A robot's control cabinet, 736 mm wide and 603 mm high, needs a front cover that opens for service and keeps grinding dust out. Measure from the cabinet's upper left front corner, across and down, in mm.

- The cabinet has a lip round its opening, from 35 to 701 across and 35 to 568 down, standing 13.5 in front of its face.
- A foam seal 10 thick, glued inside the cover, is to be squeezed by 3 on that lip.
- Hinges: M5 screws at 714 across; 118.5, 143.5, 460.5 and 485.5 down.
- Two quarter-turn latches at 60 across, 54 and 515 down; cut-out 22.5 round with flats 20.1 apart.
- A mains isolator at 109 across, 119 down; hole 22.5 with a key notch 3.2 wide, reaching 12.9 above its centre. It brings 230 V to the cover.
- An M6 earth stud, welded to the cover's inner face at 644 across, 451 down.
- 80 a year.

A shallow folded pan does this job: its edges stiffen the sheet against the seal's push between the latches, which are 461 mm apart. I cut it from 1.5 mm DC01 by laser, with every hole in the same cut, and fold the four edges on a press brake. At 80 a year that needs no special tool.

It measures 736 × 602 mm, flush with the cabinet's sides and top. The seal sets the depth. With 10 mm of foam squeezed to 7 on a lip 13.5 mm out, the inner face stands 20.5 mm in front of the cabinet. The folded edges are 18 mm deep and end 4 mm short of the cabinet's face, so the seal and not the metal stops the door.

The folds stop short of each corner, which leaves small open reliefs where two bends would meet. The flat latch cut-outs and the isolator's notch keep both from turning. The face weighs 736 × 602 × 1.5 mm³ × 7.85 g/cm³ = 5.2 kg.

A loose wire at the isolator could make the door live, and hinges screwed onto painted sheet are no sure earth. So an M6 × 12 stud is welded inside before painting, its thread masked, and a lead joins it to the cabinet's earth terminal. The stud is a piece of its own and needs no hole, so the program doesn't show it.

The part in build123d (millimetres):

```python
"""Door. x runs to the right, y to the rear and z up; the cabinet's upper left front corner lies at (-314, -460, 781)."""

from types import SimpleNamespace
from build123d import *

class Dims(SimpleNamespace):
    """The named sizes of one piece."""
    __eq__, __hash__ = object.__eq__, object.__hash__


CLEAR = {3: 3.4, 4: 4.5, 5: 5.5, 6: 6.6, 8: 9.0, 10: 11.0}
CABINET = Dims(x=(-314, 422), front=-460, back=-280, top=781, t=1.5, rim=35, lip=13.5, bolt=(5, 12))
DOOR = Dims(face=-482, bottom=179, flange=18, gasket=(10, 14), swing=100)
HINGE = Dims(x=414, y=-473, z=(308, 650), screw_x=400, pitch=25, leaf_x=399, leaf_at=32)
LATCH = Dims(x=-254, z=(266, 727), hole=22.5, flats=20.1, d=28)  # the standard cut-out for a quarter-turn latch
ISOLATOR = Dims(x=-205, z=662, w=68, deep=28, knob=52, bar=(15, 12), shackle=(6, -17), hole=22.5, notch=(3.2, 12.9), neck=8)  # keyed hole to IEC 60947-5-1


def half_section(*corners):
    """The half section of a round piece, from corners (diameter, z) or (diameter, z, chamfer)."""
    points, outline = [Vector(c[0] / 2, 0, c[1]) for c in corners], []
    for i, (corner, here) in enumerate(zip(corners, points)):
        beside = points[i - 1], points[(i + 1) % len(points)]
        outline += [here + (p - here).normalized() * corner[2] for p in beside] if len(corner) > 2 else [here]
    return Face(Wire.make_polygon(outline))


def rounded_outline(*corners):
    """A flat outline from corners (x, y) or (x, y, radius)."""
    with BuildSketch() as outline:
        Polygon(*[c[:2] for c in corners], align=None)
        for corner in corners:
            if len(corner) > 2 and corner[2]:
                fillet(outline.vertices().sort_by_distance((*corner[:2], 0))[0], corner[2])
    face = outline.face()
    return face if face.normal_at().Z > 0 else -face


def bent_strip(points, t):
    """The section of a sheet whose middle runs through points; its bends have an inside radius of one thickness."""
    line, sides = [Vector(p) for p in points], []
    ways = [(b - a).normalized() for a, b in zip(line, line[1:])]
    for side in (1, -1):
        row = []
        for p, before, after in zip(line, [ways[0], *ways], [*ways, ways[-1]]):
            turn = before.cross(after).Z
            q = p + Vector(0, 0, 1).cross(before + after) * (side * t / 2 / (1 + before.dot(after)))
            row.append((q.X, q.Y, 0 if abs(turn) < 1e-6 else t if turn * side > 0 else 2 * t))
        sides += row[::side]
    return rounded_outline(*sides)


def cut_holes(places, *corners):
    """Cuts a hole of this half section at each place, against the place's z."""
    tool = Solid.revolve(half_section(*corners), 360, Axis.Z)
    add([place * tool for place in places], mode=Mode.SUBTRACT)


def drill(places, d, depth, above=0.0):
    cut_holes(places, (0, above), (d, above), (d, -depth), (0, -depth))


DOOR_Z = (DOOR.bottom, CABINET.top)


def upright(x, y, z):
    """A place that faces the viewer: x to the right, y up."""
    return Plane((x, y, z), (1, 0, 0), (0, -1, 0)).location


HINGE_DOOR_SCREWS = [upright(HINGE.screw_x, DOOR.face, z + side * HINGE.pitch / 2) for z in HINGE.z for side in (-1, 1)]

t, h, edge = CABINET.t, CABINET.t / 2, DOOR.face + DOOR.flange
(left, right), (low, top), face = CABINET.x, DOOR_Z, DOOR.face + h
with BuildPart() as door:
    extrude(Pos(0, 0, low + 2 * t) * bent_strip([(left + h, edge), (left + h, face), (right - h, face), (right - h, edge)], t), top - low - 4 * t, dir=(0, 0, 1))
    extrude(Plane.YZ.offset(left + 2 * t) * bent_strip([(edge, low + h), (face, low + h), (face, top - h), (edge, top - h)], t), right - left - 4 * t, dir=(1, 0, 0))
    with BuildSketch([Plane(upright(LATCH.x, DOOR.face, z)) for z in LATCH.z]):
        Circle(LATCH.hole / 2)
        Rectangle(LATCH.flats, LATCH.flats, mode=Mode.INTERSECT)
    with BuildSketch(Plane(upright(ISOLATOR.x, DOOR.face, ISOLATOR.z))):
        Circle(ISOLATOR.hole / 2)
        Rectangle(*ISOLATOR.notch, align=(Align.CENTER, Align.MIN))
    extrude(amount=-t, mode=Mode.SUBTRACT)
    drill(HINGE_DOOR_SCREWS, CLEAR[5], t)

result = door.part
```
